A lever has to be locked to a 5 mm shaft by pressing on the shaft's flat. Design the piece that does the pressing.

Measured from the shaft's axis, the flat is at 2.0 and about 3 mm wide. The lever's face is at 1.8, is 6 mm high, runs 8 to one side of the axis and 8.5 to the other, where the lever's arm rises to 2.5, and has two M2.5 threads 5.25 to either side of the axis, 4.1 deep. The screws are M2.5 x 6 cap screws with heads 4.5 across and 2.5 high, tightened to 0.3 N m. As the assembly turns, everything including those heads must stay inside a radius of 11.2 from the axis. The joint sees shocks at each end of the swing and must not slacken. Indoor machinery; 1,500 a year.

At 0.3 N m each screw pulls with about 0.3/(0.2 x 0.0025) = 600 N. The piece is then a short beam, held at the screws and propped by the flat. From screw to flat edge is 3.76 mm, so the moment is 2,260 N mm.

A 6 x 2.5 section gives 360 MPa; at 2 mm thick it would be 560. I take 2.5 mm and steel C45, hardened and tempered, so it stays elastic and keeps its pull. At that thickness the screw heads reach a radius of 10.3, inside the limit, and 3.3 mm of thread is engaged.

The shape is a plain rectangle, 16 x 6 to match the lever's height, with two 2.7 mm holes and 0.3 corners. That suits laser cutting from sheet, with the holes drilled, then tumbling and zinc plating. It needs no step or groove, since the lever's face already lies 0.2 below the flat.

CAD program (CadQuery, mm):

```python
"""Clamp plate.

The face that presses on the flat lies at z = 0, 2.0 from the shaft's axis; x runs across the shaft, y along it, z outward.
"""

import cadquery as cq

LEVER_T = 6
HUB_HALF = 8
PLATE_T, CLAMP_SCREW_X, CLAMP_CLEAR_D, PLATE_CORNER_R = 2.5, 5.25, 2.7, 0.3

plate = (
    cq.Workplane("XY")
    .rect(2 * HUB_HALF, LEVER_T)
    .extrude(PLATE_T)
    .edges("|Z")
    .fillet(PLATE_CORNER_R)
    .cut(
        cq.Workplane("XY")
        .pushPoints([(-CLAMP_SCREW_X, 0), (CLAMP_SCREW_X, 0)])
        .circle(CLAMP_CLEAR_D / 2)
        .extrude(PLATE_T)
    )
)

result = plate
```
